Two of these guide the tool plate of an air cylinder, so we need 3,000 a year. Zero is the plate's rear face, positive toward the tool.

The plate is 12 mm thick with a 12 H7 bore, and the rod must stop hard against its rear face. A 9.9 mm clamp sleeve presses on the rod's side with 3.7 kN, centred at +6, its axis 9.5 mm from the rod's. It should draw the rod tight, not just hold it. The tool covers the plate's front.

Behind the plate the rod slides in two oil-soaked bronze bushes of 14 mm bore. Over the 20.5 mm travel they touch it anywhere from -22.3 to -91.5. Retracted, the housing ends at -93 and the rod may not stand out, even when the end buffer gives and lets the plate run on by about 1 mm. A wiper must slip over its free end.

Each rod carries 50 N across, at +12; bending should stay below 0.05 mm. The surroundings are dusty.

Wear and stiffness fall on the sliding length, so it is 420 stainless, induction hardened and ground to 13.95 mm. Extended, 50 N acts 55 mm ahead of the front bush: 50 x 55/266 = 10 MPa, with about 0.02 mm of bending. With its length of 91.7 mm the rod ends 1.3 mm inside the housing at rest, and stays 0.3 mm inside when the buffer gives 1 mm. At 92.5 mm it would then stand out by 0.5 mm and could strike whatever is mounted behind. At full travel the rod still reaches through the rear bush, with 1.3 mm of its end taper in there.

At the plate the rod steps down to 11.98 mm, and the step is the stop. The stub is 11.8 mm long, so it ends below the tool face. A small relief at its root lets the shoulder seat.

Between 2.3 and 9 mm the stub has a neck that widens toward the tip at 8°. The clamp's side force on that slope pushes the rod forward, with 3.7 x sin 8° = 0.5 kN before friction. But friction acts at the sleeve and at the far side of the bore, and even at 0.1 it takes 2 x 0.1 x 3.7 = 0.7 kN. So the clamp alone holds the rod and does not draw it tight. The rod is therefore first pressed home from its free end, and held there with 0.5 kN while the clamp screw is tightened; slope and friction together, 1.2 kN, then keep the shoulder tight.

The free end tapers over 1.5 mm, to enter wiper and bushes. Both ends are turned on bright bar.

The part in build123d (millimetres):

```python
"""Guide rod. The shoulder that meets the yoke is z = 0."""

import math
from build123d import *

GUIDE_FIT = 0.05  # e7: the two guide rods also take up the error in their spacing
PILOT_FIT = 0.02  # g6 in H7, taken off the shaft
BODY_L = 60
CAP_T = 11
YOKE_GAP = 11
GUIDE_D = 14
GUIDE_STUB_D = 12
GUIDE_STUB_L = 11.8
GUIDE_END_X = 1.3  # inside the housing at rest: the end buffer gives about 1, and the rod may not stand out
GUIDE_LEAD = 1.5
ROD_CHAMFER = 0.5
SHOULDER_EDGE = 0.2
RELIEF_W = 1
RELIEF_DEPTH = 0.25
NECK_Z = (2.3, 9)  # from the shoulder: the taper that takes the clamp sleeve, between two lands
NECK_ANGLE = 8  # widening to the tip, so that the clamp pushes the shoulder toward the yoke; friction keeps it from drawing the rod in alone, so the rod is held home while it is clamped
NECK_R = 0.4
CENTRE_D = 2.5  # centre hole in the free end
BODY_X = CAP_T
FRONT_X = BODY_X + BODY_L
YOKE_X = FRONT_X + CAP_T + YOKE_GAP
GUIDE_L = YOKE_X - GUIDE_END_X


def tan(degrees):
    return math.tan(math.radians(degrees))


def half_section(corners):
    """Half section of a round piece about z, from its corners (diameter, z)."""
    with BuildSketch(Plane.XZ) as section:
        with BuildLine():
            Polyline([(d / 2, z) for d, z in corners], close=True)
        make_face()
    return section.sketch


def neck_diameter(z):
    """Diameter of the guide rod's taper, z from the shoulder."""
    return GUIDE_STUB_D - PILOT_FIT - 2 * (NECK_Z[1] - z) * tan(NECK_ANGLE)


d, stub = GUIDE_D - GUIDE_FIT, GUIDE_STUB_D - PILOT_FIT
relief, (root, top) = GUIDE_STUB_D - 2 * RELIEF_DEPTH, NECK_Z
with BuildPart() as rod:
    revolve(half_section([
        (0, CENTRE_D / 2 / tan(30) - GUIDE_L), (CENTRE_D, -GUIDE_L),
        (d - 2 * GUIDE_LEAD * tan(20), -GUIDE_L), (d, GUIDE_LEAD - GUIDE_L), (d, -SHOULDER_EDGE), (d - 2 * SHOULDER_EDGE, 0),
        (relief, 0), (relief, RELIEF_W), (stub, RELIEF_W), (stub, root), (neck_diameter(root), root), (stub, top),
        (stub, GUIDE_STUB_L - ROD_CHAMFER), (stub - 2 * ROD_CHAMFER, GUIDE_STUB_L), (0, GUIDE_STUB_L)]), Axis.Z)
    fillet(rod.edges().filter_by(GeomType.CIRCLE).filter_by_position(Axis.Z, root - 0.1, root + 0.1).sort_by(SortBy.RADIUS)[0], NECK_R)

result = rod.part
```
